- Rear half of a toy robot's pelvis, styled as a wide belt. It links two swaying legs and carries the turning chest. Datum: the vertical waist axis at hip height, also the plane where the front half meets it; x rearward, y to the right.
- Legs: holes of 4.6 mm at y ±33, z 0, opening rearward in faces at x 18.8. The legs rock 12 degrees each way.
- Waist post: journal 11.2 mm across, with a 14 mm flange from z 2 to 4.4. The chest's underside is at z 9.4.
- Drive bar: x 0.2 to 7.4, z -4 to -1.6, entering from the left leg and reaching y 16.5. It slides 1.9 mm each way.
- Front half: two 5 mm bosses at y ±12.5, z 3.6, which enter this half by 1 mm and take 2.3 x 8 mm tapping screws.
- Worst load: 50 N sideways at one hip, shared with the front half.
- 200,000 a year, assembled by hand.

Everything that moves in the pelvis can be laid into this half while it lies on its back, so it acts as the assembly tray. It is an ABS moulding with 1.4 mm walls that draws rearward. Where the belt crosses the body, the body's hollow alone would leave a rear wall of 2.9 to 3.2 mm, which would sink and cool slowly, so the inside is cored 1.5 to 1.8 mm deeper there, to leave 1.4 mm. The webs that tie the belt to the body's sides stay thicker, at 3.2 to 3.4 mm, and so does the waist post's rib, at 3.3 to 3.6 mm; they still cool slowly and may leave sink marks, on the back, where they show least.

The belt is a hollow round-ended bar, 83 mm wide and 12.7 mm high, which reaches behind both legs. In it stand two stubs, 4.4 mm across and 3 mm proud, as hip pivots. Rooted in the belt's rear wall, each takes 25 N about 5.8 mm from there: 145 / 8.7 mm³ = 17 MPa. They are cored to 2 mm against sink marks.

Half of an 11.4 mm bore carries the waist post, in a thick rib just above the post's flange, so the chest cannot lift off. A slot with 0.2 mm of play above and below just behind its flared mouth, and 0.13 mm at its drafted floor, guides the drive bar. Two wells take the screws that hold the front half, driven from behind where they show least.

The model, in build123d:

```python
"""Pelvis rear. The program's origin lies 10 mm behind the waist axis and 103 mm below the hips."""

from functools import cache
from math import atan2, copysign, cos, degrees, dist, hypot, radians, sin, tan
from build123d import *

WALL, RIB = 1.4, 1.2
DRAFT, RIB_DRAFT = 1.5, 0.75
PLAY = 0.2
CEMENT = 0.05  # play of a glued peg
LEAD_IN = 0.3
FAR = 400  # beyond any piece
SCREW_PILOT = 1.84
SCREW_CLEAR = 2.5
SCREW_WELL = 4.8
PILOT_DRAFT, PILOT_DEPTH = 0.6, 15
LONG = 8
BOSS_D, TUBE_D = 5, 7.2
SPIGOT, HEAD_SEAT = 1, 2.4  # a boss enters the other half; the screw's head bears so far from the seam
PEG_D = 3
LEG_Y = 33
HIP_Z = 103
SPINE_X = -10  # waist, neck and shoulder axes lie in one plane


def polar(at, radius, angle):
    return at[0] + radius * cos(radians(angle)), at[1] + radius * sin(radians(angle))


HIP_STUB_D, HIP_STUB_LENGTH, HIP_STUB_CORE = 4.4, 3, 2
PLATE_T = 2
CROSS_W = 1.3
SPINE = Plane.YZ.offset(SPINE_X)
WAIST_Z, PELVIS_W = 111.2, 21.5
PELVIS = [(x, y, z) for x, y in ((-21.5, 9), (-18.5, PELVIS_W), (14, PELVIS_W), (15.5, 9)) for z in (95.2, WAIST_Z)]
CROTCH = [(-20, 16, 101), (10, 16, 101), (-20, 16, 97), (10, 16, 97), (-20, 4.5, 84), (4, 4.5, 84)]
APRON_X = -31
APRON = [(APRON_X, 8.7, 108.5), (APRON_X, 7.7, 98), (APRON_X, 4.8, 84.2), (-10, 10, 109), (-10, 9, 98), (-10, 5.4, 83.6)]
BELT_Z, BELT_END = (96.3, 109), 41.5
BELT_FRONT, BELT_REAR = (-13.2, -18, -23.5), (9.2, 14.5, 17)  # x of a bar's inner face, and of its outer face at the end and at the middle
BELT_STUDS, STUD_W, BELT_RIM, BELT_RECESS = [(13, 20.5), (23.5, 34.5)], 4.2, (11, 1.7), 0.5  # the rim: from y, width
PELVIS_SCREWS = [(12.5, 106.6), (-12.5, 106.6)]
FRONT_PEGS = [(0, 104.5)]
FRONT_CROSS = [((-5.7, 105), (-2, 98)), ((5.7, 105), (2, 98)), ((-3.6, 89.5), (-1.6, 93.8)), ((3.6, 89.5), (1.6, 93.8))]
BAR_X = (-9.8, -2.6)
BAR_Z = (99, 101.4)
BAR_END = 16.5
POST_FOOT = (105, 107.4)
JOURNAL_D = 11.2
SLEEVE_OUT = 15
TORSO_Z = 112.4


def convex(planes):
    """The solid behind all these planes, each an outward normal and its distance from the origin."""
    planes = list({tuple(round(v, 6) for v in (*n, d)): (tuple(n), d) for n, d in planes}.values())
    faces = []
    for normal, reach in planes:
        sheet = Plane(Vector(normal) * reach, z_dir=normal)
        ring = [tuple(sheet.origin + sheet.x_dir * u + sheet.y_dir * v) for u, v in ((FAR, FAR), (-FAR, FAR), (-FAR, -FAR), (FAR, -FAR))]
        for (a, b, c), limit in planes:
            over = [a * x + b * y + c * z - limit for x, y, z in ring]
            if ring and max(over) > 1e-7:
                steps, ring = zip(ring, ring[1:] + ring[:1], over, over[1:] + over[:1]), []
                for p, q, s, t in steps:
                    ring += [p] * (s <= 0)
                    if s * t < 0:
                        ring.append(tuple(i + (j - i) * s / (s - t) for i, j in zip(p, q)))
        ring = [p for p, q in zip(ring, ring[1:] + ring[:1]) if dist(p, q) > 1e-6]
        if len(ring) > 2:
            faces.append(Face(Wire.make_polygon(ring)))
    solid = Solid(Shell(faces))
    return solid if solid.volume > 0 else -solid


def moulded(seam, planes, inset, soft):
    """The convex body behind these planes of the seam's frame, less a wall of inset, its edges rounded to the radius soft."""
    body = convex([(n, d - (soft if soft > max(inset, 0) else inset)) for n, d in planes])
    if soft > max(inset, 0):
        with BuildPart() as rounded:
            add(body)
            offset(amount=soft - inset, kind=Kind.ARC)
        body = rounded.part.solid()
    return seam.location * body


def edge_normals(points):
    """The outward normal and distance of each side of the convex outline round these points."""
    points, ring = sorted({(round(u, 6), round(v, 6)) for u, v in points}), []
    for run in (points, points[::-1]):
        side = []
        for u, v in run:
            while len(side) > 1 and (side[-1][0] - side[-2][0]) * (v - side[-2][1]) - (side[-1][1] - side[-2][1]) * (u - side[-2][0]) < 1e-5:
                side.pop()
            side.append((u, v))
        ring += side[:-1]
    normals = [Vector(q[1] - p[1], p[0] - q[0]).normalized() for p, q in zip(ring, ring[1:] + ring[:1])]
    return [(n, n.dot(Vector(p))) for n, p in zip(normals, ring)]


def leaning(normal, reach, level, lean):
    """The plane through a side of an outline at that level, leaning in upward by lean degrees."""
    return normal * cos(radians(lean)) + Vector(0, 0, sin(radians(lean))), reach * cos(radians(lean)) + level * sin(radians(lean))


def pad(seam, outline, low, high, bevel=0, inset=0, draft=DRAFT, widest=0, soft=0):
    """A convex outline on the seam plane, raised from low to high, drafted away from its widest level, its far edges bevelled."""
    widest = min(max(widest, low), high)
    run, rise = bevel if isinstance(bevel, tuple) else (bevel, bevel)
    planes = []
    for way, end in ((1, high), (-1, low)):
        planes.append((Vector(0, 0, way), way * end + (2 * inset if end == widest and inset > 0 else 0)))
        for normal, reach in edge_normals(outline) if end != widest else ():
            planes.append(leaning(normal, reach, widest, way * draft))
            if run:
                planes.append(leaning(normal, reach - run, end, way * degrees(atan2(run, rise))))
    return moulded(seam, planes, inset, soft)


def facets(seam, corners, inset=0, drafted=True, soft=0):
    """The faceted body over these corners. Drafted: what would hook in the mould runs on to the seam instead."""
    local = [seam.to_local_coords(Vector(c)) for c in corners]
    hull = ConvexPolyhedron(local, mode=Mode.PRIVATE)
    planes = [(f.normal_at(), f.normal_at().dot(f.center())) for f in hull.faces()]
    if drafted:
        ways = [way for way in (1, -1) if max(way * p.Z for p in local) > 1e-6]
        sides = edge_normals([(p.X, p.Y) for p in local])
        clear = lambda n, d: all(n.X * p.X + n.Y * p.Y <= d + 1e-6 for p in local)
        planes = [(n, d) for n, d in planes if any(way * n.Z > sin(radians(DRAFT)) for way in ways) and clear(n, d)]
        planes += [leaning(n, d, 0, way * DRAFT) for n, d in sides for way in ways]
        if len(ways) == 1:
            planes.append((Vector(0, 0, -ways[0]), max(inset, 0) + soft))
            if soft:
                return moulded(seam, planes, inset, soft).split(seam, Keep.TOP if ways[0] > 0 else Keep.BOTTOM)
        elif inset:  # the room, too, is widest at the seam
            planes += [(m, e + inset) for n, d in planes if 0.05 < abs(n.Z) < 0.99
                       for m, e in [leaning(Vector(n.X, n.Y).normalized(), (d - inset) / hypot(n.X, n.Y), 0, -copysign(DRAFT, n.Z))]]
    return moulded(seam, planes, inset, soft)


def cone(seam, at, d, start, end, draft=RIB_DRAFT):
    """A round post or hole square to the seam: d across at start, widening by the draft toward end."""
    base = Plane(seam.from_local_coords((*at, start)), x_dir=seam.x_dir, z_dir=seam.z_dir * (1 if end > start else -1))
    height = abs(end - start)
    return Solid.make_cone(d / 2, d / 2 + height * tan(radians(draft)), height, base) if draft else Solid.make_cylinder(d / 2, height, base)


def turned(axis, rows, inset=0):
    """A body of revolution about the x axis of that plane, through rows of (x, radius)."""
    with BuildPart() as body:
        with BuildSketch(axis):
            Polygon(*[(x, r) for x, r in rows], *[(x, -r) for x, r in rows[::-1] if r], align=None)
            if inset:
                offset(amount=-inset, kind=Kind.INTERSECTION)
            split(bisect_by=Plane.XZ, keep=Keep.BOTTOM)
        revolve(axis=Axis(axis.origin, axis.x_dir))
    return body.part


def both(points, k=1):
    """These points and their mirror images across coordinate k."""
    return [*points, *[(*p[:k], -p[k], *p[k + 1:]) for p in points if p[k]]]


def oblong(u0, u1, v0, v1):
    return [(u0, v0), (u1, v0), (u1, v1), (u0, v1)]


def stroke(a, b, width):
    """The outline of a bar from a to b."""
    way = degrees(atan2(b[1] - a[1], b[0] - a[0]))
    return [polar(p, width / 2, way + turn) for p, turn in ((a, 90), (a, -90), (b, -90), (b, 90))]


def rib(seam, outline, start, end):
    """A rib whose free edge has this outline at start; it thickens toward end."""
    return pad(seam, outline, min(start, end), max(start, end), draft=-RIB_DRAFT, widest=start)


def upright(at):
    """A plane whose x axis stands up through this point of the floor."""
    return Plane((*at, 0), x_dir=(0, 0, 1), z_dir=(0, 1, 0))


def drum(start, end, r):
    """Rows of a round that lies in a parting: its ends are coned, for draft."""
    rise = r * tan(radians(DRAFT))
    return [(start, 0), (start + rise, r), (end - rise, r), (end, 0)]


def pilot(seam, at, mouth, floor):
    """The cored hole for a tapping screw."""
    return cone(seam, at, SCREW_PILOT, mouth, floor, -PILOT_DRAFT)


def well(seam, at, side, depth):
    """What a screw's tube loses: the socket for the boss, the clearance hole and the room for the head."""
    return [cone(seam, at, BOSS_D + PLAY, 0, side * SPIGOT, 0), cone(seam, at, SCREW_CLEAR, 0, side * (HEAD_SEAT + 1), 0), cone(seam, at, SCREW_WELL, side * HEAD_SEAT, side * depth)]


def half_shell(skin, seam, side, inside=(), bosses=(), wells=(), screw=LONG, depth=40):
    """The half of a skin on that side of its seam, hollowed round what stands inside it, with the bosses or the wells of its screws."""
    def headroom(at):
        rays = [Axis(seam.from_local_coords((*polar(at, SCREW_PILOT / 2, turn), 0)), seam.z_dir * side) for turn in (10, 100, 190, 280)]
        return min(max((seam.to_local_coords(hit).Z * side for hit, _ in skin(WALL).find_intersection_points(ray)), default=0) for ray in rays)

    posts = [cone(seam, at, d, -side * 3, side * depth) for d, spots in ((BOSS_D, bosses), (TUBE_D, wells)) for at in spots]
    with BuildPart() as room:
        add(skin(WALL))
        if posts or inside:
            add([*posts, *inside], mode=Mode.SUBTRACT)
    with BuildPart() as half:
        add(skin(0))
        add(room.part, mode=Mode.SUBTRACT)
        split(bisect_by=seam, keep=Keep.TOP if side > 0 else Keep.BOTTOM)
        if bosses:
            add([cone(seam, at, BOSS_D, 0, -side * SPIGOT, 0) for at in bosses])
            add([pilot(seam, at, -side * SPIGOT, side * max(screw - HEAD_SEAT + 0.6, min(headroom(at), PILOT_DEPTH))) for at in bosses], mode=Mode.SUBTRACT)
        if wells:
            add([hole for at in wells for hole in well(seam, at, side, depth)], mode=Mode.SUBTRACT)
    return half.part


def belt_bar(faces, inset=0, studded=False):
    """A round-ended bar of the belt."""
    inner, end, middle = faces
    way, r = (1 if end > inner else -1), (BELT_Z[1] - BELT_Z[0]) / 2
    sweep_back = both([(middle, 9), (end, BELT_END - r), (end - way * 2.5, BELT_END + 0.5), (inner - way * 5, BELT_END + 0.5)])
    face = lambda more: pad(Plane.XY, sweep_back, BELT_Z[0] - 5, BELT_Z[1] + 5, draft=0, inset=more)
    with BuildPart() as bar:
        with BuildSketch(Plane((inner - way * inset, 0, BELT_Z[0] + r), x_dir=(0, 1, 0), z_dir=(way, 0, 0))):
            SlotOverall(2 * (BELT_END - inset), 2 * (r - inset))
        extrude(amount=abs(middle - inner) + 2, taper=2)
        add(face(inset), mode=Mode.INTERSECT)
        if studded:
            with BuildPart(mode=Mode.SUBTRACT):
                with BuildSketch(Plane.YZ.offset(middle)):
                    for (a, b), width, mode in (((BELT_RIM[0], BELT_END - BELT_RIM[1]), 2 * (r - BELT_RIM[1]), Mode.ADD), *((stud, STUD_W, Mode.SUBTRACT) for stud in BELT_STUDS)):
                        with Locations(*both([((a + b) / 2, BELT_Z[0] + r)], 0)):
                            SlotOverall(b - a, width, mode=mode)
                extrude(amount=8, both=True)
                add(face(BELT_RECESS), mode=Mode.SUBTRACT)
    return bar.part


@cache
def pelvis_skin(inset):
    with BuildPart() as pelvis:
        add([facets(SPINE, both(corners), inset) for corners in (PELVIS, CROTCH, APRON)])
        if inset:
            add([belt_bar(faces, inset) & pad(SPINE, end, -40, 40, draft=RIB_DRAFT) for faces in (BELT_FRONT, BELT_REAR) for end in (oblong(PELVIS_W + 1, 60, 90, 115), oblong(-60, -PELVIS_W - 1, 90, 115))])
            add(belt_bar(BELT_REAR, inset) & pad(SPINE, oblong(1.8 - PELVIS_W, PELVIS_W - 1.8, 90, 115), -40, 40, draft=RIB_DRAFT))  # cores the rear wall where the belt crosses the body
        else:
            add([belt_bar(BELT_FRONT, studded=True), belt_bar(BELT_REAR), turned(upright((SPINE_X, 0)), drum(WAIST_Z - 1, TORSO_Z - 0.05, SLEEVE_OUT / 2)),
                 *(facets(SPINE, both([(x, PELVIS_W + y, z + way * rise) for x, y, rise in ((SPINE_X, 0.1, 0.5), (faces[0], 0.5, 0.1)) for z, way in zip(BELT_Z, (-1, 1))]), drafted=False)
                   for faces in (BELT_FRONT, BELT_REAR))])
    return pelvis.part


def pelvis_half(side):
    """Side 1 is the rear one."""
    faces = BELT_REAR if side > 0 else BELT_FRONT
    hips = both([(LEG_Y, HIP_Z)], 0)
    inside = [rib(SPINE, oblong(-SLEEVE_OUT / 2 - 2, SLEEVE_OUT / 2 + 2, POST_FOOT[1] + PLAY, WAIST_Z), 0, side * 30), *(cone(Plane.YZ, at, HIP_STUB_D, faces[0], faces[2]) for at in hips),
              *(rib(SPINE, oblong(y - RIB / 2, y + RIB / 2, 85, z), 0, side * 30) for y, z in PELVIS_SCREWS)]
    with BuildPart() as half:
        add(half_shell(pelvis_skin, SPINE, side, inside, **{"wells" if side > 0 else "bosses": PELVIS_SCREWS}))
        for y, z in hips:  # the legs swing on two hollow stubs
            r, stub = HIP_STUB_D / 2, Plane((faces[0], y, z), x_dir=(-side, 0, 0), z_dir=(0, 1, 0))
            add(turned(stub, [(0, 0), (0, r), (HIP_STUB_LENGTH - 2 * LEAD_IN, r), (HIP_STUB_LENGTH, r - 2 * LEAD_IN), (HIP_STUB_LENGTH, 0)]))
            add(cone(Plane.YZ, (y, z), HIP_STUB_CORE, faces[0] - side * HIP_STUB_LENGTH, faces[1] - side * WALL, -PILOT_DRAFT), mode=Mode.SUBTRACT)
        add(cone(Plane.XY, (SPINE_X, 0), JOURNAL_D + PLAY, POST_FOOT[1] - 0.3, TORSO_Z + 1, 0), mode=Mode.SUBTRACT)
        if side > 0:  # the drive bar's way
            slot = oblong(-PELVIS_W - 2, BAR_END + 1, BAR_Z[0] - PLAY, BAR_Z[1] + PLAY)
            add([pad(SPINE, slot, -1, BAR_X[1] + PLAY - SPINE_X, draft=RIB_DRAFT, widest=-1), pad(SPINE, slot, -1, 1, draft=-35, widest=1)], mode=Mode.SUBTRACT)
        else:
            with BuildSketch(Plane.YZ.offset(APRON_X)):  # ribs that show through the front plate
                for a, b in FRONT_CROSS:
                    Polygon(*stroke(a, b, CROSS_W), align=None)
            extrude(amount=PLATE_T + 0.2, dir=(-1, 0, 0))
            add([cone(Plane.YZ, at, PEG_D + CEMENT, APRON_X - 1, APRON_X + 3, 0) for at in FRONT_PEGS], mode=Mode.SUBTRACT)
    return half.part


@cache
def make_pelvis_rear():
    return pelvis_half(1)


result = make_pelvis_rear()
```
